Each arm of a drone is a round aluminium tube, 40 mm outside with a 1.5 mm wall, and this part holds its inner end between two flat frame plates 50 mm apart. Taking the part's centre as datum, with x along the tube, M4 bolts pass through both plates at x = ±25.5 and y = ±25.5 mm, and an M4 screw comes up through the lower plate at the centre to enter a 4.2 mm hole in the tube and stop it turning. The rotor lifts with up to 180 N at 560 mm from the centre, the arm must slide out for repair once screws are slackened, and 200 are needed a year for wet, muddy work.

The rotor brings 180 × 0.56 = 101 N m. Over a 63 mm long seat that makes edge forces of about 101 / 0.042 = 2.4 kN, so I use a solid block of 6061-T6 and mill it.

The bore is 40.1 mm, which lets the tube slide in. A 1.5 mm slit opens one side only. The two bolts that cross it draw the bore shut on the tube, while the other side stays whole and keeps the seat in one piece. No separate clamp screws are needed.

The block is 50 mm high, to fill the gap between the plates, which leaves 5 mm above and below the bore. Between the bolts its sides are cut in to a 46 mm waist with 11 mm corner radii, which saves mass and leaves 3 mm beside the bore. The floor is tapped M4 for the key screw.

CAD program (FreeCAD, mm):

```python
"""Arm seat. The frame's bolts draw its slit shut on the tube; a screw through its floor keys the tube."""

import FreeCAD as App
import Part
from FreeCAD import Vector

CLEAR = {3: 3.4, 4: 4.5, 5: 5.5, 6: 6.6}  # clearance holes by screw size
FAR = 1000
CLAMP_T = 12
CLAMP_W = 62
CLAMP_H = 25
CLAMP_R = 2
CLAMP_PITCH = 51
SEAT_BORE = 40.1
SEAT_WAIST = 46
SEAT_WAIST_R = 11
SEAT_SLIT = 1.5
POD_CLAMPS = (-CLAMP_PITCH / 2, CLAMP_PITCH / 2)
MOTOR_BOLTS = [(x, y) for x in POD_CLAMPS for y in POD_CLAMPS]


def about(middle, size):
    return middle - size / 2, middle + size / 2


def block(x, y, z, radius=0):
    """A box over three ranges, with rounded upright edges."""
    height = z[1] - z[0]
    box = Part.makeBox(x[1] - x[0], y[1] - y[0], height, Vector(x[0], y[0], z[0]))
    if radius:
        upright = [e for e in box.Edges if e.BoundBox.ZLength > height / 2]
        box = box.makeFillet(radius, upright)
    return box


SIDES = (-1, 1)

part = block(about(0, CLAMP_PITCH + CLAMP_T), about(0, CLAMP_W), (-CLAMP_H, CLAMP_H), CLAMP_R)
for side in SIDES:
    middle = side * (SEAT_WAIST + CLAMP_W) / 2
    part = part.cut(
        block(about(0, CLAMP_PITCH - CLAMP_T), about(middle, CLAMP_W), (-CLAMP_H, CLAMP_H), SEAT_WAIST_R)
    )

# The bore is turned so that its seam falls in the slit
bore = Part.makeCylinder(SEAT_BORE / 2, 2 * CLAMP_W, Vector(-CLAMP_W, 0, 0), Vector(1, 0, 0))
bore.rotate(Vector(0, 0, 0), Vector(1, 0, 0), -90)
part = part.cut(bore)
part = part.cut(block(about(0, FAR), (0, FAR), about(0, SEAT_SLIT)))

for x, y in MOTOR_BOLTS:
    part = part.cut(Part.makeCylinder(CLEAR[4] / 2, 2 * CLAMP_H, Vector(x, y, -CLAMP_H)))
part = part.cut(Part.makeCylinder(4 / 2, CLAMP_H, Vector(0, 0, -CLAMP_H)))

result = part
Part.show(result)
```
